This plate closes the back of a robot joint's motor and holds two magnetic read heads and a small bearing. Zero is the motor can's rear face; plus is rearward.

The can has a 55 mm bore, is 69.6 mm outside, and has M3 threads at 31.25 mm radius, at 60°, 180° and 300°. Studs of the circuit board's standoffs go into them. The motor's encoder ring ends at −3.5; its head, at 90°, has its foot at −3. The second ring sits on a 12 mm centre tube from +3.1; its head, at 180°, has its foot at +3. Each head has two M2 threads at 16.6 mm out, 4 mm either side of its centre line. The tube runs in a 12 × 21 × 5 bearing just in front of the second ring.

Leads come out at 90° and 270°. They must tuck in while the motor slides through a 74 mm bore. Load is under 5 N. Make 4,500 a year.

With hardly any load, position decides the shape: both heads and the bearing must be true to the motor's bore. A disc turned from 6061 does that, and aluminium does not disturb the magnetic rings on either side.

The middle is 6 mm thick, from −3 to +3, so each head screws flat onto its own face. That thickness also takes the 5 mm bearing, against a 1 mm lip. Its seat is 20.99 mm, a light press.

The front half is a 54.94 mm pilot that enters the can by 3 mm with 0.03 mm of play all round. The outer rim is 3 mm thick and 69.6 mm across, level with the can. Three 3.4 mm holes let the standoffs' studs through, so the standoffs clamp the plate and it needs no screws of its own.

Two notches, 10 mm wide and open outward, reach in to just outside the pilot. The leads lie in them, plugs on, while the motor slides in.

The part in OpenSCAD (millimetres):

```openscad
// Large encoder plate. Here z = 0 is the joint's output face and plus is rearward; the motor can's rear face, the brief's zero, lies at z = 96.

$fn = 96;

EDGE = 0.5;  // lead-in on the pilot
RIM_EDGE = 0.3;
EASE = 0.03;
SNUG = 0.005;
CLEAR_2 = 2.4;
CLEAR_3 = 3.4;
TUBE_BEARING_R = 10.5;  // 6801
TUBE_BEARING_W = 5;
BRAKE_L = 12;
ENCODER_T = 4.5;
PLATE_T = 6;
PLATE_RIM_T = 3;
HEAD_R = 16.6;
HEAD_SCREW_Y = 4;
POST_ANGLES = [60, 180, 300];
PHASE_ANGLE = 270;
SIGNAL_ANGLE = 90;
OUTPUT_ANGLE = 180;
LEAD_NOTCH_W = 10;

ring_z = 36;
stack = 19;
end_turns = 5.5;
tail_r = 35;
bearing_w = 7;  // 6804
brake_r = 27;

stator_z = ring_z + 1;
stack_z = stator_z + end_turns;
bulkhead_z = stack_z + stack + end_turns + 1;
rear_bearing_z = bulkhead_z + 1;
brake_z = rear_bearing_z + bearing_w;
plate_z = brake_z + BRAKE_L + ENCODER_T + 0.5;
plate_top = plate_z + PLATE_T;
pocket_r = brake_r + 0.5;
post_r = (pocket_r + tail_r) / 2;
can_end = plate_top - PLATE_RIM_T;

eps = 0.1;

// Cuts a round-ended slot that is open outward and rearward.
module open_slot(angle, end, floor, width) {
    rotate([0, 0, angle])
        translate([0, 0, floor])
            linear_extrude(40)
                hull()
                    for (x = [end, end + 30])
                        translate([x, 0]) circle(d = width);
}

module encoder_plate_outline() {
    lip = TUBE_BEARING_R - 1.2;
    seat = plate_top - TUBE_BEARING_W;
    pilot_r = pocket_r - EASE;
    rim_r = tail_r - 0.2;
    seat_r = TUBE_BEARING_R - SNUG;
    polygon([
        [lip, plate_z],
        [pilot_r - EDGE, plate_z],
        [pilot_r, plate_z + EDGE],
        [pilot_r, can_end],
        [rim_r - RIM_EDGE, can_end],
        [rim_r, can_end + RIM_EDGE],
        [rim_r, plate_top - RIM_EDGE],
        [rim_r - RIM_EDGE, plate_top],
        [seat_r + RIM_EDGE, plate_top],
        [seat_r, plate_top - RIM_EDGE],
        [seat_r, seat],
        [lip, seat]
    ]);
}

module through_hole(d) {
    translate([0, 0, plate_z - eps])
        cylinder(d = d, h = PLATE_T + 2 * eps);
}

// The holes through the encoder plate.
module encoder_plate_holes() {
    for (angle = POST_ANGLES)
        rotate([0, 0, angle])
            translate([post_r, 0, 0]) through_hole(CLEAR_3);
    for (angle = [SIGNAL_ANGLE, OUTPUT_ANGLE], y = [HEAD_SCREW_Y, -HEAD_SCREW_Y])
        rotate([0, 0, angle])
            translate([HEAD_R, y, 0]) through_hole(CLEAR_2);
}

// The leads lie in these while the motor goes into its joint housing.
module lead_notches() {
    for (angle = [PHASE_ANGLE, SIGNAL_ANGLE])
        open_slot(angle, pocket_r + 0.3 + LEAD_NOTCH_W / 2, can_end - 0.5, LEAD_NOTCH_W);
}

difference() {
    rotate_extrude($fn = 192) encoder_plate_outline();
    encoder_plate_holes();
    lead_notches();
}
```
